I need the conductor that leads from a battery's negative pole to its main black cable: 150 A continuous, no more than 3.5 A/mm² between joints, 300 a year.

All positions are from the centre of the pole's flat top, seen from the front.

- Pole: upright M6 stud, which may lie 1.75 mm off its place, forward or back.
- Two stand-off insulators: M6, front faces 67.85 forward, 8.5 to the left, 41.7 and 67.1 below. They are fixed to the steel clamp plate.
- Cable lug: 20 wide, two holes 25.4 apart, bolted on the front with the insulators' screws. The cable gets pulled when the front panel is opened, and the pole must not feel it.
- The clamp plate's earthed top flange: 18.2 below, its edge 58.85 forward. Keep 5 from it.
- The control board's heat plate: its edge is 10.5 to the right, from 75.85 forward. Stay clear. Dry rooms.

The strap has to turn a pole that must not be strained into a fixed place for a heavy cable. It is copper ETP, 20 × 3, lasered, bent and tinned; 60 mm² carry 150 A at 2.5 A/mm².

From the pole it runs forward over the steel flange, 18 above it, then turns down in front of it with 9 mm to spare. The down leg lies flat on both insulators, so the cable's pull goes into them. Two bolts also keep the lug from swinging.

On its way it steps 8.5 to the left. That puts its edge 9 mm to the side of the heat plate; a straight strap would leave 0.5.

The pole's slot is 10 × 7, which lets the stud lie 2 mm off either way. The insulators' slots are 7.6 high and 6.6 wide, for small errors in height. The leg ends 11 below the lower screw.

The part in FreeCAD (millimetres):

```python
"""Minus strap. From the pack's negative pole (the origin) forward, aside from the BMS, and down onto its two supports."""

import math

import FreeCAD as App
import Part
from FreeCAD import Vector

SHEET = 1.5  # the steel tray under the cells; an inside bend radius that isn't named is one thickness
CLEAR = {3: 3.4, 4: 4.5, 5: 5.5, 6: 6.6, 8: 9}  # ISO 273 clearance holes
CELL_T = 71.7
POLE_TOP = 207.2
POLE_X = 61.5
CELLS = 8  # a tier
LINER = 1
SEPARATOR = 0.5
FOAM_SQUEEZED = 3.7
CELL_PITCH = CELL_T + SEPARATOR + FOAM_SQUEEZED
SHIMS = 2  # at each end, as thick as a liner
STACK = (CELLS - 1) * CELL_PITCH + CELL_T + 2 * (1 + SHIMS) * LINER
STACK_REAR = 684
STACK_FRONT, STACK_Y = STACK_REAR - STACK, STACK_REAR - STACK / 2
CELL_DY = [(k - (CELLS - 1) / 2) * CELL_PITCH for k in range(CELLS)]
FIRST_Y = STACK_Y + CELL_DY[0]
CELL_Z = SHEET + LINER
PLATE_T = 4
BAR_T = 3
BAR_W = 20
BAR_CORNER = 4
END_SLOT = (10, 7)
LINK_Z = CELL_Z + POLE_TOP
LAP_END = 11
MINUS_X, MINUS_Z, MINUS_PITCH = -70, 168, 25.4  # two insulators on the press plate carry the minus strap and the black lead's lug
SUPPORTS_Z = (MINUS_Z, MINUS_Z - MINUS_PITCH)
SUPPORT_H = 25
MINUS_Y = STACK_FRONT - PLATE_T - SUPPORT_H
STRAP_FLAT = 14  # from the pole's centre, and from the down leg's back, to the crank
BRIDGE_SLOT = (7.6, CLEAR[6])


def folded(path, t, r=None):
    """A band t wide on the left of path, with inside radius r at each corner: the section of a bent sheet."""
    r = r or t
    points = [Vector(x, y, 0) for x, y in path]
    ways = [(b - a).normalize() for a, b in zip(points, points[1:])]
    lefts = [Vector(-w.y, w.x, 0) for w in (ways[0], *ways, ways[-1])]
    others = [p + (a + b) * (t / (1 + a.dot(b))) for p, a, b in zip(points, lefts, lefts[1:])]
    turns_left = [a.cross(b).z > 0 for a, b in zip(ways, ways[1:])]
    radii = [0, *(r + t if left else r for left in turns_left), 0]
    other_radii = [0, *(r if left else r + t for left in turns_left), 0]

    corners = points + others[::-1]
    edges, last = [], corners[0]
    for k, radius in enumerate(radii + other_radii[::-1]):
        p = corners[k]
        if radius:
            back = (corners[k - 1] - p).normalize()
            on = (corners[k + 1] - p).normalize()
            half = back.getAngle(on) / 2
            reach = radius / math.tan(half)
            start, end = p + back * reach, p + on * reach
            middle = p + (back + on).normalize() * (radius / math.sin(half) - radius)
            edges.append(Part.LineSegment(last, start).toShape())
            edges.append(Part.Arc(start, middle, end).toShape())
            last = end
        elif k:
            edges.append(Part.LineSegment(last, p).toShape())
            last = p
    edges.append(Part.LineSegment(last, corners[0]).toShape())
    return Part.Face(Part.Wire(edges))


def slot(length, width, height):
    """A slot's solid, standing on the origin, with its overall length along y."""
    r = width / 2
    y = length / 2 - r
    outline = Part.Wire([
        Part.Arc(Vector(r, y, 0), Vector(0, y + r, 0), Vector(-r, y, 0)).toShape(),
        Part.LineSegment(Vector(-r, y, 0), Vector(-r, -y, 0)).toShape(),
        Part.Arc(Vector(-r, -y, 0), Vector(0, -y - r, 0), Vector(r, -y, 0)).toShape(),
        Part.LineSegment(Vector(r, -y, 0), Vector(r, y, 0)).toShape(),
    ])
    return Part.Face(outline).extrude(Vector(0, 0, height))


span, aside = FIRST_Y - MINUS_Y, MINUS_X + POLE_X
stations = (-span - BAR_T, STRAP_FLAT - span, -STRAP_FLAT, LAP_END)
end = SUPPORTS_Z[-1] - LAP_END - LINK_Z

# side view, drawn in y and z
side = folded([(-span, end), (-span, 0), (LAP_END, 0)], BAR_T)
side.Placement = App.Placement(Vector(-span, 0, 0), App.Rotation(Vector(1, 1, 1), 120))
strap = side.extrude(Vector(2 * span, 0, 0))

# top view
top = folded([(x + BAR_W / 2, y) for x, y in zip((aside, aside, 0, 0), stations)], BAR_W, BAR_CORNER)
top.translate(Vector(0, 0, end))
strap = strap.common(top.extrude(Vector(0, 0, -2 * end)))

holes = [slot(*END_SLOT, 3 * BAR_T).translated(Vector(0, 0, -BAR_T))]
for z in SUPPORTS_Z:
    hole = slot(*BRIDGE_SLOT, BAR_T)
    hole.Placement = App.Placement(Vector(aside, -span, z - LINK_Z), App.Rotation(Vector(1, 0, 0), 90))
    holes.append(hole)

result = strap.cut(holes).removeSplitter()
Part.show(result)
```
